Two halves of a 2 mm stainless heat guard meet round a robot's wrist with a 3 mm gap. Something inside must tie their edges together, at the top seam and at the bottom one.

- Three M6 screws enter from outside on the gap's centre line, 75 mm apart. The sheet edges are notched round them.
- Measured along the seam from the middle screw, the flat sheet runs 110 mm toward the forearm and 90 mm toward the tool, where a window begins.
- Inside the sheet there are 11 mm to parts that turn past.
- Nobody can hold a nut in there once the guard is closed.
- Radiant heat, splashes and wash water; only light pull from hoses clamped to the guard.
- 200 a year.

With no access for a nut, the strip itself must carry the threads. I laser-cut it from 6 mm stainless 304, the guard's own material, so it stands the same heat and water. Three M6 holes are tapped in a jig, with a full screw diameter of thread in each.

The strip is 30 mm wide. It lies behind the 3 mm gap and overlaps each sheet by 13.5 mm, and each screw head clamps both edges on to it. At 174 mm long it reaches 12 mm beyond the outer screws and ends 3 mm before the window.

Of the 11 mm inside the guard, 5 remain free. An M6 × 8 screw ends flush with the strip's inner face, so nothing stands in the way of the turning parts.

The part in build123d (millimetres):

```python
"""Seam strip. X counts from the wrist's centre toward the tool, so the middle screw is at X = -340; the face at Z = 0 lies against the sheet."""

import math
from collections import namedtuple
from functools import cache
from build123d import *

Cut = namedtuple("Cut", "kind at d top bottom was lead")
PITCH = {3: 0.5, 4: 0.7, 5: 0.8, 6: 1, 8: 1.25, 10: 1.5, 12: 1.75, 16: 2, 20: 2.5, 24: 3}
FINE = 1.5
RIM_RUN_OUT = 1.5
DRILL_POINT = 140
SEAM_SCREWS = (-265, -340, -415)


def tan(degrees):
    return math.tan(math.radians(degrees))


def up(x=0, y=0, z=0):
    return Plane((x, y, z), (1, 0, 0), (0, 0, 1))


def outline(points, radius=0):
    with BuildSketch() as sketch:
        area = sum(a[0] * b[1] - a[1] * b[0] for a, b in zip(points, [*points[1:], points[0]]))
        Polygon(*(points if area > 0 else points[::-1]), align=None)
        if radius:
            fillet(sketch.vertices(), radius)
    return sketch.face()


def turned(profile, plane=Plane.XY):
    """A solid of revolution about the plane's normal, from (radius, height) corners."""
    with BuildPart() as part:
        revolve(Plane.XZ * outline(profile), Axis.Z)
    return plane * part.solid()


def rod(d, z0, z1, plane=Plane.XY, draft=0):
    """A round from z0 to z1; with draft it narrows toward z1."""
    return turned([(0, z0), (d / 2, z0), (d / 2 - abs(z1 - z0) * tan(draft), z1), (0, z1)], plane)


def slab(face, z0, z1, plane=Plane.XY, draft=0):
    with BuildPart() as part:
        extrude(Pos(0, 0, z0) * face, z1 - z0, taper=draft)
    return plane * part.solid()


def oblong(w, h, radius=0, centre=(0, 0)):
    return outline([(centre[0] + u * w / 2, centre[1] + v * h / 2) for u, v in ((-1, -1), (1, -1), (1, 1), (-1, 1))], radius)


def stadium(length, width):
    with BuildSketch() as sketch:
        SlotOverall(length, width)
    return sketch.face()


def tapped(m, at, depth, top=0):
    return Cut("tap", at, m, top, top - depth, round(m - PITCH[m], 1), 0)


def pitch_of(cut):
    return FINE if cut.d - cut.was == FINE else PITCH.get(cut.d, 0)


def drill_depth(cut):
    """Where the drill's full diameter ends."""
    return cut.bottom - {"drill": 0, "ream": 0.6, "tap": 2.5 * pitch_of(cut)}[cut.kind]


def swept(cut):
    """What one feature takes away."""
    if cut.kind in ("skim", "channel", "flat", "slot"):
        return slab((stadium if cut.kind == "slot" else oblong)(*cut.d), cut.bottom, cut.top)
    if cut.kind == "rim":
        vee = outline([(RIM_RUN_OUT, cut.bottom), (RIM_RUN_OUT - cut.bottom + 1, 1), (RIM_RUN_OUT + cut.bottom - 1, 1)])
        bevel = Solid.sweep(Plane(cut.was @ 0, (cut.was % 0).cross(Vector(0, 0, 1)), -(cut.was % 0)) * vee, cut.was, transition=Transition.RIGHT)
        run_out = turned([(0, cut.bottom), (1 - cut.bottom, 1), (0, 1)])
        return bevel if cut.was.is_closed else bevel + [Pos(cut.was @ t + (cut.was % t).cross(Vector(0, 0, RIM_RUN_OUT))) * run_out for t in (0, 1)]
    r = cut.d / 2
    if cut.kind == "mouth":
        return rod(cut.d + 2 * cut.lead, cut.top, cut.bottom, draft=45)
    profile = [(0, cut.top), *([(r + cut.lead, cut.top)] if cut.lead else []), (r, cut.top - cut.lead), (r, cut.bottom)]
    if cut.kind in ("tap", "ream"):
        r = cut.was / 2
        profile += [(r, cut.bottom), (r, drill_depth(cut))]
    return turned([*profile, (0, cut.bottom if cut.kind in ("face", "bore") else drill_depth(cut) - r / tan(DRILL_POINT / 2))])


def machine(setups):
    if setups:
        add([plane * Pos(u, v) * tool for plane, cuts in setups.values() for cut, tool in zip(cuts, map(swept, cuts)) for u, v in cut.at], mode=Mode.SUBTRACT)


STRIP_T = 6
STRIP_HOLES = {"face": (up(z=STRIP_T), [tapped(6, [(x, 0) for x in SEAM_SCREWS], STRIP_T + 2)])}


def seam_strip_blank():
    return slab(oblong(SEAM_SCREWS[0] - SEAM_SCREWS[-1] + 24, 30, 3, (SEAM_SCREWS[1], 0)), 0, STRIP_T)


@cache
def make_seam_strip():
    with BuildPart() as part:
        add(seam_strip_blank())
        machine(STRIP_HOLES)
    return part.part


result = make_seam_strip()
```
